A drone's control servos sit inside thin wing and tail skins, each behind a removable cover. The cover needs something firm to be screwed to, from inside the skin.

Datum: the centre of the cover, x along the span.
- Skin: ASA, 0.8 or 1.2 mm, with an opening of 58.6 x 56.6 mm. It is curved, and lies up to 0.9 mm off a flat ring.
- Cover: 58 x 56 x 1 mm, held by four M2 x 4 screws at x ±25.5, y ±23.5. It is taken off for service many times.
- The servo hangs on the cover and comes out with it. Its body spans x -21 to 11 and y ±17.75. Its arm, at x 14 to 17, needs room to y ±17.
- At stall the pushrod pulls with 83 N along y, at x 20 and about 16 mm outside the cover.
- Room inside the skin: 75 x 75 mm.

Annual need: 400.

Threads that are used often cannot be cut in thin ASA, so the ring is aluminium sheet, 5052, laser cut and tapped. At 2.5 mm it gives an M2 screw six turns, and the M2 x 4 still reaches right through it.

The load per screw is small: 83/4 = 21 N across, and about 83 x 16/47/2 = 14 N of pull. The rod pulls 20 mm beside the centre, so it also turns the cover: that adds 83 x 20/(4 x 34.7) = 12 N at a slant, and brings the two screws next to the arm to 31 N across.

The outside is 68 x 68 mm. It overlaps the skin's opening by 4.7 mm at the sides and 5.7 mm at the ends, and this band is glued to the skin with thickened epoxy, which fills the gap that the skin's curve leaves.

The opening is a cross, made of 54 x 38 and 42 x 52 mm. The first part passes the servo's body and its arm. The four corners that remain hold the threads, with 3.5 mm of metal between each thread and the opening.

The ring is flat and symmetric, so it can be turned end for end or over, and serves either side. A quarter turn is wrong, though the square outline hides it: the threads then miss the cover's holes by 2 mm each way. So the ring is glued in with the cover screwed to it. Cover and screws are waxed first, since epoxy that squeezes out into the 0.3 mm gap round the cover would glue them in too.

The part in FreeCAD (millimetres):

```python
"""Servo ring. Bonded inside the lower skin; the cover is screwed to it. The cover's centre lies at x = -17, and z = 0 is halfway through the ring"""

import FreeCAD as App
import Part
from FreeCAD import Vector

COVER_X, COVER_W, COVER_L, RING_T = -17, 58, 56, 2.5
COVER_SCREWS = [(COVER_X + x, y) for x in (-25.5, 25.5) for y in (-23.5, 23.5)]


def plate(width, length, radius, thick):
    """A plate with rounded corners, centred on the cover and on z = 0."""
    box = Part.makeBox(width, length, thick,
                       Vector(COVER_X - width / 2, -length / 2, -thick / 2))
    corners = [e for e in box.Edges if e.BoundBox.ZLength > thick / 2]
    return box.makeFillet(radius, corners)


def holes(points, d):
    return [Part.makeCylinder(d / 2, 2 * RING_T, Vector(x, y, -RING_T)) for x, y in points]


ring = plate(COVER_W + 10, COVER_L + 12, 5, RING_T)
for width, length in ((COVER_W - 4, 38), (COVER_W - 16, COVER_L - 4)):
    ring = ring.cut(plate(width, length, 1, 2 * RING_T))
for hole in holes(COVER_SCREWS, 2):
    ring = ring.cut(hole)

result = ring.removeSplitter()
Part.show(result)
```
